The housing holds the upright steering stem of a stacker's tiller. Heights are from the top plate on which it stands.

- Two ball bearings 50 x 80 x 10, at 0 to 10 and 48 to 58 mm, with a spacer between their outer rings.
- Top plate: 12 mm steel with a 74 mm hole on the axis and four M6 threads on a 100 mm circle.
- Shaft seal 48 x 68 x 7, above the bearings.
- A plastic console rests on the housing 96 mm up.
- Load: a 500 N push on the grips, 515 mm above the upper bearing's middle.
- Turns by 90° each way, slowly. Indoors, some dust.
- 150 a year.

A 500 N push 515 mm above bearings 48 mm apart puts 5.9 kN on the upper one. Over its 80 x 10 mm seat that is 7 MPa, so alignment matters more than strength. The housing is turned from S355 bar. Both bearings share one 80 mm bore, cut in the same chucking as the 68 mm seal bore, so all three are concentric.

The bearing bore is 58.3 mm deep and ends in a shoulder. The bearings and spacer add up to 58 mm, which leaves 0.3 mm of end float. The top plate's smaller hole holds the stack from below, so no cover is needed.

The 120 mm body is 73 mm high. Four 6.6 mm holes run through it for long M6 screws. Above it, an 80 mm neck with a 6 mm wall carries the seal and rises to 96 mm, where the console rests. Blackening protects the surface without building up in the bores.

The model, in FreeCAD:

```python
"""Stem housing. Its neck holds the seal and carries the console."""

import FreeCAD as App
import Part
from FreeCAD import Vector
from math import cos, radians, sin

CLEAR = {3: 3.4, 4: 4.5, 5: 5.5, 6: 6.6, 8: 9, 10: 11, 12: 13.5, 16: 17.5}
B16010 = (50, 80, 10)
TOP_PLATE_Z, TOP_PLATE_T, HOUSING_D, HOUSING_H, HOUSING_PCD, SEAL_D, STEM_SPAN = 750, 12, 120, 73, 100, 68, 48
SHELF_Z = TOP_PLATE_Z + TOP_PLATE_T
HOOD_WALL = 4
COLLAR_TOP = 862


def polar(r, angle):
    return r * cos(radians(angle)), r * sin(radians(angle))


def circle_of(pcd, count, start=0):
    return [polar(pcd / 2, start + 360 * k / count) for k in range(count)]


def spun(*profile):
    """A profile of (radius, height) revolved about z."""
    points = [Vector(r, 0, z) for r, z in profile]
    face = Part.Face(Part.makePolygon(points + points[:1]))
    return face.revolve(Vector(0, 0, 0), Vector(0, 0, 1), 360)


HOUSING_HOLES = circle_of(HOUSING_PCD, 4, 45)

seat, out, depth = B16010[1] / 2, HOUSING_D / 2, STEM_SPAN + B16010[2] + 0.3  # end float of the two bearings
neck, top = SEAL_D / 2 + 6, COLLAR_TOP - HOOD_WALL - SHELF_Z
housing = spun((seat, 0.5), (seat + 0.5, 0), (out - 1, 0), (out, 1), (out, HOUSING_H - 1), (out - 1, HOUSING_H), (neck, HOUSING_H), (neck, top - 1), (neck - 1, top),
               (SEAL_D / 2 + 0.5, top), (SEAL_D / 2, top - 0.5), (SEAL_D / 2, depth), (seat, depth))
housing = housing.cut([Part.makeCylinder(CLEAR[6] / 2, HOUSING_H, Vector(x, y, 0)) for x, y in HOUSING_HOLES])

result = housing
Part.show(result)
```
